- The floor of a small quadcopter: it carries the video transmitter and closes the frame from below.
- Datum: centre of the craft, x and y in mm.
- Hangs on four standoffs with M2 threads at (±23.5, 0) and (0, ±25.5).
- Transmitter: 29 mm square, 19 g, sits on top turned 45 degrees. M2 threads on a 20 mm square, so they lie on the axes. It gives off up to 8 W.
- A board on the 25.5 mm M2 square, turned the same way, should fit instead.
- Four propellers blow down through 79 mm guard bores centred at (±40.5, ±40.5); keep out of them.
- Landings of 20 g; knocks from the ground just below.
- 60 a year.

The four bores come within 17.8 mm of the centre, so what remains is a four-pointed star. I start from a 55 × 57 mm rectangle and cut its corners away along the bores. Each point ends in a standoff hole, with at least 1.9 mm of metal round it.

The transmitter loads it with 0.019 × 196 = 3.7 N in a landing, under 1 N a point, which is little for 2 mm of 7075-T6. The thickness is there for knocks from below.

Both M2 squares are turned 45 degrees, which puts their holes on the axes, where the star reaches furthest. A 14 mm hole in the middle lets air reach the transmitter's underside.

Everything goes straight through, so one routing set-up from sheet makes it. Outer corners have a 2 mm radius so that they don't catch.

The model, in CadQuery:

```python
"""Bottom plate. A four-pointed floor whose hollow sides lie under the rings, clear of the propellers' wash."""

from math import cos, radians, sin, sqrt
import cadquery as cq

PITCH = 81
HALF = PITCH / 2
BOTTOM_T = 2
SIDE_POST, END_POST = 23.5, 25.5
POSTS = [(SIDE_POST, 0), (0, END_POST), (-SIDE_POST, 0), (0, -END_POST)]
ROTORS = [(-HALF, -HALF, 225, 1), (HALF, -HALF, 315, -1), (HALF, HALF, 45, 1), (-HALF, HALF, 135, -1)]
M2_CLEAR = 2.2
BOARD_HOLES, SMALL_BOARD_HOLES = 25.5, 20  # the two standard square M2 board patterns
TIP_R, VENT_D = 3, 14
RING_BORE = 79


def polar(radius, angle, x=0, y=0):
    return x + radius * cos(radians(angle)), y + radius * sin(radians(angle))


def square(size, turn=0):
    """The four holes of a board pattern."""
    return [polar(size / sqrt(2), 45 + turn + 90 * k) for k in range(4)]


MOTOR_CENTRES = [(x, y) for x, y, *_ in ROTORS]
BOTTOM_HOLES = {M2_CLEAR: POSTS + square(BOARD_HOLES, 45) + square(SMALL_BOARD_HOLES, 45)}

plate = (
    cq.Workplane("XY")
    .box(2 * (SIDE_POST + TIP_R + 1), 2 * (END_POST + TIP_R), BOTTOM_T, centered=(True, True, False))
    .faces(">Z").workplane(origin=(0, 0, 0))
    .pushPoints(MOTOR_CENTRES).hole(RING_BORE)
    .edges("|Z").fillet(2)
    .faces(">Z").workplane(origin=(0, 0, 0))
    .hole(VENT_D)
)
for d, places in BOTTOM_HOLES.items():
    plate = plate.faces(">Z").workplane(origin=(0, 0, 0)).pushPoints(places).hole(d)

result = plate
```
